- The job: stop the swinging blade of a pair of grass shears at both ends of its stroke.
- It stands on the fixed blade, which is 2 mm thick. Datum: the blade pivot.
- Its centre is 18 mm ahead of the pivot and 12.5 mm to the side. The shut blade must stop with its edge 10 mm to that side.
- The swinging blade is 2 mm thick and slides on the fixed blade's face. Where it meets the pin when open, its far side stands about 3 mm off that face.
- Hard squeeze: 720 N sideways, centred 1 mm above the face. Opening: about 45 N.
- It must never work loose; nobody will service it. Wet grass.
- 100,000 a year.

The centre and the stopping line lie 2.5 mm apart, so the body is 5 mm in diameter. It stands 4.5 mm high, which covers the 3 mm that the open blade reaches and leaves room for lift. A 7.5 mm head tops it.

For a joint that stays tight without service I rivet it. A 3.5 mm tail passes through the blade and is spread to 5.5 mm behind it. The step from 5 to 3.5 mm gives a shoulder that seats on the face, so riveting clamps the blade and not the working length. At 720 N the tail sees 720/9.6 = 75 MPa in shear.

Soft C10C suits both cold heading and riveting over. The blank has a straight tail with no undercut, and zinc plating goes on before it is set.

The part in FreeCAD (millimetres):

```python
"""Stop pin, drawn about its own axis, not the blade pivot. The shoulder seats on z = 0; the tail is riveted over behind the blade."""

import FreeCAD as App
import Part
from FreeCAD import Vector

BLADE_T = 2
PIN_D, PIN_LENGTH, PIN_HEAD_D, PIN_HEAD_H = 5, 4.5, 7.5, 1.5
PIN_TAIL_D = 3.5
PIN_SET_D = 5.5
PIN_SET_H = 1.4


def under_head(shape, diameter):
    """Picks the circle of this diameter on the underside of the head."""
    return [
        e for e in shape.Edges
        if isinstance(e.Curve, Part.Circle)
        and abs(e.Curve.Center.z - PIN_LENGTH) < 1e-3
        and abs(e.Curve.Radius - diameter / 2) < 1e-3
    ]


end = -BLADE_T - PIN_SET_H

pin = Part.makeCylinder(PIN_D / 2, PIN_LENGTH)
head = Part.makeCylinder(PIN_HEAD_D / 2, PIN_HEAD_H, Vector(0, 0, PIN_LENGTH))
tail = Part.makeCylinder(PIN_TAIL_D / 2, BLADE_T, Vector(0, 0, -BLADE_T))
rivet = Part.makeCylinder(PIN_SET_D / 2, PIN_SET_H, Vector(0, 0, end))

result = pin.multiFuse([head, tail, rivet]).removeSplitter()
result = result.makeFillet(0.2, under_head(result, PIN_D))
result = result.makeFillet(0.3, under_head(result, PIN_HEAD_D))

top = max(result.Faces, key=lambda f: f.CenterOfMass.z)
result = result.makeFillet(0.8, top.Edges)
bottom = min(result.Faces, key=lambda f: f.CenterOfMass.z)
result = result.makeFillet(0.8, bottom.Edges)

Part.show(result)
```
